The inner half of a toy robot's right thigh carries the leg at the pelvis and couples it to the other leg. Datum: the hip axis at the leg's middle plane; "in" is toward the robot's middle.

- Turns on a 5 mm shaft. The pelvis begins 20.4 mm in.
- A fixed 4 mm shaft passes 13 mm behind the hip. The swing must end at 17° each way.
- A 3 mm thick link hangs on that shaft by an eye. It lies in the leg's middle plane and runs down between the thigh's halves past the knee.
- Drives a fork 11 mm down and 27.5 mm in, with 7.9 mm between its rounded tines. A forced leg loads it with 245 N.
- Knee 56 mm down, 1 mm forward, on a journal of about 8.2 mm. The shin's cheek starts 9.8 mm in.
- Two wires leave 11 mm up and 4.5 mm back; their plug needs 8 mm.
- The outer half's 4.6 mm spigots stand 31 mm down and 1 mm back, and 10.5 mm up and 5 mm forward. The first one's shoulder lies on the middle plane, the second one's 3 mm in.
- A front trim plate, up to 22 mm wide, has 7 mm wide tabs 43 to 47.5 mm down and 0 to 4.5 mm up.
- Volume: 100,000 a year.

The fork's pin decides this piece. It is moulded in one with the ABS shell and stands about 9 mm out from the wall to the fork. It tapers from 10.5 mm at the root to 7.5 mm at the tip and is cored from inside so that it does not sink. With 245 N on the fork the root carries 245 × 8.6 / 105 = 20 MPa. A rib inside the wall braces it.

The 4 mm shaft gives the end stops for nothing. It runs in a slot 11.6 mm high: 13 × sin 17° = 3.8 mm of travel each way, plus the shaft's own 4 mm.

The hip bore is 5.2 mm and fits over 2.2 mm next to the pelvis, behind a 0.5 mm lead-in, where the support is stiffest. An 8 mm hole passes the wires with their plug already on. Two tubes sink the heads of 2.6 mm screws on this hidden side. The shell is 1.8 mm thick and parts on the leg's middle plane.

The model, in FreeCAD:

```python
"""Right thigh inner. The origin is on the floor, 124 mm below the hip axis, in the leg's middle plane; +x points in, +y back and +z up."""

import FreeCAD as App
import Part
from FreeCAD import Vector
import math

WALL, RIB, FLOOR = 1.8, 1.2, 1.4  # shells, ribs, and what a screw's head bears on
DRAFT, SHELL_DRAFT, PIN_DRAFT = 1.0, 1.5, 0.7
GAP = 0.1
PLAY = 0.3
FAR = 60  # beyond any shell's wall
BIG = dict(clear=2.9, spigot=4.6, bore=5.4, tube=8.0)
SPIGOT_HIGH = 1.0
LEG_X = 42
HIP = (0, 124)
KNEE = (-1, 68)
HIP_SWING = 17
LINK_TOP = (13, 124)
LINK_THICK = 3.0
SEATED = 0.07
HIP_SHAFT = (5, 110.6)
LINK_SHAFT = (4, 93)
HIP_WALL = 2.0
ROCKER_DROP = 11
ROCKER_PIN = (7.5, 10.5)
ROCKER_ARM = 14.5
THIGH = [(72, -17, 15, 16, 0.95), (84, -18.5, 17, 17.5, 0.92), (104, -19.5, 19, 18.8, 0.84), (122, -19.5, 19.5, 19, 0.74),
    (136, -16.5, 16.5, 17, 0.64), (144.5, -9.5, 9.5, 11, 0.6), (147.5, -3.5, 3.5, 4.5, 0.58)]
THIGH_SCREWS, THIGH_WIRE_HOLE = [((1, 93), 0, BIG), ((-5, 134.5), 3, BIG)], ((4.5, 135), 8)  # a JST PH plug passes the hole
TONGUE, TONGUE_X, TONGUE_MOUTH = [(-15.8, 75), (-15.2, 66.4, 3), (-8.5, 57.5, 5), (6.5, 57.5, 5), (13, 66.4, 3), (13.4, 75)], 9.5, 63
THIGH_PLATE = [(6, 80), (6.2, 94.5), (10.5, 97.5), (11, 110), (7.5, 125)]  # its right half, as (x, z)
THIGH_PLATE_Y, THIGH_TABS = (14, 20.5, 23), [(76.5, 81, 1.5), (124, 128.5, 2.4)]  # from, to, thickness
KNEE_CAP = 9
JOURNAL = 8
PELVIS_X = 21.5
SIDE = App.Placement(Vector(0, 0, 0), App.Rotation(Vector(1, 1, 1), 120))  # outlines as (y, z), heights along +x
FRONT = App.Placement(Vector(0, 0, 0), App.Rotation(Vector(1, 0, 0), 90))  # outlines as (x, z), heights along -y


def tan(degrees):
    return math.tan(math.radians(degrees))


def polar(centre, radius, degrees):
    return (centre[0] + radius * math.cos(math.radians(degrees)), centre[1] + radius * math.sin(math.radians(degrees)))


def both(half):
    """A symmetric outline from its right half."""
    return [*half, *((-x, z) for x, z in reversed(half))]


def rect(u0, u1, v0, v1):
    return [(u0, v0), (u1, v0), (u1, v1), (u0, v1)]


def sketch(points, inset=0.0, r=0.0, height=0.0):
    """The wire of a polygon, moved inward by inset; a corner is rounded by its third number, or by r."""
    if sum(a[0] * b[1] - a[1] * b[0] for a, b in zip(points, [*points[1:], points[0]])) < 0:
        points = points[::-1]
    spots, bends = [Vector(p[0], p[1], height) for p in points], []
    for k, p in enumerate(spots):
        a, b = (p - spots[k - 1]).normalize(), (spots[(k + 1) % len(spots)] - p).normalize()
        turn = math.atan2(a.cross(b).z, a.dot(b))
        p = p + Vector(-a.y - b.y, a.x + b.x, 0) * (inset / (1 + a.dot(b)))
        radius = points[k][2] if len(points[k]) > 2 else r
        if radius:
            radius -= inset * math.copysign(1, turn)
        reach = radius * abs(math.tan(turn / 2))
        middle = p + (b - a).normalize() * (radius / math.cos(turn / 2) - radius)
        bends.append((p - a * reach, middle, p + b * reach, radius))
    edges = []
    for (start, middle, end, radius), after in zip(bends, [*bends[1:], bends[0]]):
        if radius:
            edges.append(Part.Arc(start, middle, end).toShape())
        if (after[0] - end).Length > 1e-6:
            edges.append(Part.LineSegment(end, after[0]).toShape())
    return Part.Wire(edges)


def prism(plane, points, start, end, draft=DRAFT, inset=0.0, r=0.0):
    """An outline extruded from start to end, narrowing by draft."""
    low = sketch(points, inset, r, start)
    high = sketch(points, inset + abs(end - start) * tan(draft), r, end)
    return Part.makeLoft([low, high], True, True).transformed(plane.toMatrix())


def turned(at, profile):
    """A profile (radius, height) revolved about the line along x through at."""
    points = [Vector(height, at[0] + radius, at[1]) for radius, height in profile]
    face = Part.Face(Part.makePolygon([*points, points[0]]))
    return face.revolve(Vector(0, at[0], at[1]), Vector(1, 0, 0), 360)


def post(at, d, start, end, draft=0.0):
    """A round post of diameter d at start, narrowing by draft toward end."""
    return turned(at, [(0, start), (d / 2, start), (d / 2 - abs(end - start) * tan(draft), end), (0, end)])


def slopes(values, steps):
    """Rates at each row of a curve that passes through all rows and never overshoots them."""
    rates = [(b - a) / h for a, b, h in zip(values, values[1:], steps)]
    return [rates[0], *(2 * p * q / (p + q) if p * q > 0 else 0 for p, q in zip(rates, rates[1:])), rates[-1]]


def bezier(poles):
    curve = Part.BezierCurve()
    curve.setPoles(poles)
    return curve.toShape()


def patch(poles):
    """A bicubic face from four rows of four poles."""
    surface = Part.BezierSurface()
    surface.increase(3, 3)
    for i, row in enumerate(poles, 1):
        for j, pole in enumerate(row, 1):
            surface.setPole(i, j, pole)
    return surface.toShape()


def body(rows, wall=0.0):
    """Half a sculpted link, lofted along z and standing on the plane x = 0, which is its parting.
    A row is (z, from y, to y, height, fullness); fullness 0.55 is an ellipse and 1 nearly square.
    With wall it is the room inside. The low end is flat and the high end round."""
    steps = [math.hypot(b[0] - a[0], max(abs(b[i] - a[i]) for i in (1, 2, 3))) for a, b in zip(rows, rows[1:])]
    run = slopes([r[0] for r in rows], steps)
    rates = [slopes([r[i] for r in rows], steps) for i in (1, 2, 3)]
    nets, lean, last = [], tan(SHELL_DRAFT), len(rows) - 1
    for k, (z, y0, y1, high, full) in enumerate(rows):
        keys = []
        for value, rate, inward in zip((y0, y1, high), rates, (1, -1, -1)):
            length = math.hypot(run[k], rate[k])
            along, across = -rate[k] / length * inward, run[k] / length * inward
            if k == 0:
                along = 1
            elif k == last:
                along, across = -1, inward * 0.2
            keys.append((z + wall * along, value + wall * across))
        (z0, y0), (z1, y1), (zc, high) = keys
        yc, tilt = (y0 + y1) / 2, lean * (1 - 2 * (z - rows[0][0]) / (rows[-1][0] - rows[0][0]))
        net = [(z0, y0, 0), (z0, y0 + lean * full * high, full * high), (zc, yc + (y0 + lean * high - yc) * full, high), (zc, yc, high),
            (zc, yc + (y1 - lean * high - yc) * full, high), (z1, y1 - lean * full * high, full * high), (z1, y1, 0)]
        nets.append([Vector(w, v, u + tilt * w) for u, v, w in net])
    ways = [[Vector(*w) for w in zip(*(slopes([n[j][i] for n in nets], steps) for i in range(3)))] for j in range(7)]
    for way in ways:
        way[last] = Vector(way[last].x * 1.7, way[last].y * 1.7, way[last].z * 0.15)

    def span(j, k):
        h = steps[k] / 3
        return [nets[k][j], nets[k][j] + ways[j][k] * h, nets[k + 1][j] - ways[j][k + 1] * h, nets[k + 1][j]]

    faces = [patch([span(j, k) for j in quarter]) for k in range(last) for quarter in (range(4), range(3, 7))]
    foot, top = [Part.LineSegment(net[0], net[6]).toShape() for net in (nets[0], nets[-1])]
    for net, line in ((nets[0], foot), (nets[-1], top)):
        faces.append(Part.Face(Part.Wire([bezier(net[:4]), bezier(net[3:]), line])))
    back = [bezier(span(6, k)) for k in range(last)]
    front = [bezier(span(0, k)) for k in reversed(range(last))]
    faces.append(Part.Face(Part.Wire([foot, *back, top, *front])))
    shell = Part.makeShell(faces)
    shell.sewShape()
    solid = Part.makeSolid(shell)
    if solid.Volume < 0:
        solid.reverse()
    return solid


def bearing_hole(at, d, start, end, land=3.0):
    """A bore that fits for land from start, and is relieved from there to end."""
    step = start + math.copysign(land, end - start)
    return turned(at, [(0, start), (d / 2, start), (d / 2, step), (d / 2 + abs(end - step) * tan(PIN_DRAFT), end), (0, end)])


def sunk_hole(at, meet, s):
    socket, seat = (s["spigot"] + 0.2) / 2, SPIGOT_HIGH + FLOOR
    steps = [(0, -1), (socket, -1), (socket, SPIGOT_HIGH), (s["clear"] / 2, SPIGOT_HIGH), (s["clear"] / 2, seat), (s["bore"] / 2, seat),
        (s["bore"] / 2 + FAR * tan(PIN_DRAFT), FAR), (0, FAR)]
    return turned(at, [(r, meet + h) for r, h in steps])


def notch(points, end):
    """A cut in the rim of a half shell, which widens toward the parting."""
    return prism(SIDE, points, -0.01, end, PIN_DRAFT)


ROCKER_AT = polar(HIP, ROCKER_DROP, 270)

tube, (tip, root), end = HIP_SHAFT[0] + 2 * HIP_WALL, ROCKER_PIN, LEG_X - ROCKER_ARM + 2.4
# The link shaft runs in this slot, whose ends are the hip's stops
(y, z), r = polar((0, 0), math.dist(HIP, LINK_TOP), HIP_SWING), LINK_SHAFT[0] / 2
slot = rect(y - r - 0.3, LINK_TOP[0] + r + 0.3, HIP[1] - z - r, HIP[1] + z + r)

thigh = body(THIGH).fuse(prism(SIDE, TONGUE, 0, TONGUE_X)).removeSplitter()
room = body(THIGH, WALL).fuse(prism(SIDE, [(p[0], p[1] + 2 * (p[1] > 70), *p[2:]) for p in TONGUE], 0, TONGUE_X - WALL, DRAFT, WALL))
collar = prism(SIDE, slot, LINK_THICK / 2 + PLAY, FAR, -DRAFT, -1.7, r)  # the two collars keep the link's eye in the middle
thigh = thigh.fuse([
    post(HIP, tube, 17, LEG_X - PELVIS_X - PLAY, DRAFT),
    turned(ROCKER_AT, [(0, 17.6), (root / 2 + 0.05, 17.6), (root / 2, 20.4), (tip / 2 + 0.03, end - 4.6), (tip / 2 - 0.02, end - 0.5),
        (tip / 2 - 0.5, end), (0, end)]),
]).removeSplitter()

# Hollow the shell, and leave the ribs and bosses standing in it
brace = prism(SIDE, rect(0.5 - THIGH_PLATE_Y[0], 25, ROCKER_AT[1] - RIB / 2, ROCKER_AT[1] + RIB / 2), 9, FAR, -PIN_DRAFT)
brace = brace.fuse(post(ROCKER_AT, root - 1.4, 8.5, FAR, -PIN_DRAFT))
hub = post(HIP, tube - 0.4, 0, FAR, -0.52).fuse([brace, collar])
dish = post(KNEE, 2 * (KNEE_CAP + 0.5 + WALL), TONGUE_X - WALL - 0.02, FAR, -DRAFT)
ledges = []
for z0, z1, _ in THIGH_TABS:
    ledge = prism(SIDE, rect(GAP - THIGH_PLATE_Y[0], 1.4 - THIGH_PLATE_Y[0], z0, z1), 0, 6, -PIN_DRAFT)
    ledges.append(ledge.fuse(prism(SIDE, rect(-25, 1.6 - THIGH_PLATE_Y[0], z0 - 0.2, z1 + 0.2), 3.7, FAR, -PIN_DRAFT)))
tubes = [post(at, s["tube"], meet, FAR, -PIN_DRAFT) for at, meet, s in THIGH_SCREWS]
thigh = thigh.cut(room.cut([dish, hub, *ledges, *tubes]))
thigh = thigh.cut([sunk_hole(at, meet, s) for at, meet, s in THIGH_SCREWS])

window = prism(FRONT, both(THIGH_PLATE), THIGH_PLATE_Y[0] - GAP, 30, 0, -GAP, 1.5)
thigh = thigh.cut([
    window,
    post(KNEE, 2 * (KNEE_CAP + 0.5), TONGUE_X - 0.02, FAR, -DRAFT),
    notch(rect(-20, 20, 50, TONGUE_MOUTH), TONGUE_X - WALL - 0.02),
    post(polar(KNEE, SEATED, 270), JOURNAL + 0.45, 0, FAR),
    bearing_hole(polar(HIP, SEATED, 90), HIP_SHAFT[0] + 0.2, LEG_X - PELVIS_X, -1),
])
thigh = thigh.cut(notch(rect(KNEE[0], 20, 50, TONGUE_MOUTH + 3), LINK_THICK / 2 + 0.5))
thigh = thigh.cut([
    prism(SIDE, slot, LINK_THICK / 2, FAR, -0.52, 0, r - 0.3),
    post(*THIGH_WIRE_HOLE, 6, FAR, -PIN_DRAFT),
    post(HIP, HIP_SHAFT[0] + 1.6, LEG_X - PELVIS_X - 0.1, LEG_X - PELVIS_X - 1.1, 45),
    turned(ROCKER_AT, [(0, 8), (root / 2 - 2.2, 8), (root / 2 - 2.4, 19.5), (tip / 2 - 2, end - 5), (tip / 2 - 2.1, end - WALL), (0, end - WALL)]),
])

result = thigh.removeSplitter()
Part.show(result)
```
